We need the piston that shifts the spool of a compressed-air valve, 30,000 a year. All distances are from the cylinder's floor.

The cylinder is 20.8 mm in diameter at the floor and 21.0 mm at 11.8 mm, where its straight part ends. Air at 2.5 to 10 bar enters through a 1.8 mm hole in the floor, 3.7 mm off the axis. At rest the spool's flat end, 7.9 mm across, is 6 mm from the floor, and a spring pushes it back with 26 N. The piston drives it 7 mm, against 47 N at the end, and stops on a rubber ring of 20 x 11 mm whose face is at 13 mm.

Spool and cylinder are in separate housings and never quite in line. Use the bought lip seal for a 21 mm bore: 15 mm inside, 2.55 mm high. It runs greased, at -10 to 50 °C.

At 10 bar the piston carries 346 mm² x 1 MPa = 346 N. At the stop the rubber ring bears (346 - 47) / 219 = 1.4 MPa, which acetal takes easily, and it slides well in a greased bore. It is injection moulded.

The face toward the spool is flat and unattached, so the piston pushes without forcing the two axes into line. Its rim is 20.5 mm, which leaves nearly 0.2 mm all round at rest, where the cylinder is narrowest for it.

The seal's groove is 15 mm in diameter and 2.8 mm wide. Two slides form it, and tumbling removes their flash. Beyond the groove the crown is only 18.5 mm, so that air reaches the seal's lip.

A 0.7 mm nub rests on the floor and makes up the 6 mm. It keeps the face clear, so air spreads at once. A ring-shaped recess faces the air hole and leaves a 2 mm web.

The part in CadQuery (millimetres):

```python
"""Piston. It only pushes on the spool's end, so that each follows its own bore.

z = 0 is the face toward the spool; z runs toward the cylinder's floor, which is at z = 6 at rest.
"""

import cadquery as cq

WALL = 2
PISTON_D, PISTON_L, PISTON_NUB, PISTON_BACK, PISTON_CROWN_D = 20.5, 5.3, 0.7, 1.5, 18.5
PISTON_GROOVE_D = 15
PISTON_GROOVE_W = 2.8

rim, groove, crown, top = PISTON_D / 2, PISTON_GROOVE_D / 2, PISTON_CROWN_D / 2, PISTON_BACK + PISTON_GROOVE_W
piston = (
    cq.Workplane("XZ")
    .polyline([
        (0, 0), (rim, 0), (rim, PISTON_BACK), (groove, PISTON_BACK), (groove, top), (crown, top), (crown, PISTON_L),
        (5.7, PISTON_L), (5.6, WALL), (2.1, WALL),
        (2, PISTON_L), (1.9, PISTON_L + PISTON_NUB), (0, PISTON_L + PISTON_NUB),
    ])
    .close()
    .revolve(360, (0, 0, 0), (0, 1, 0))
)

result = piston
```
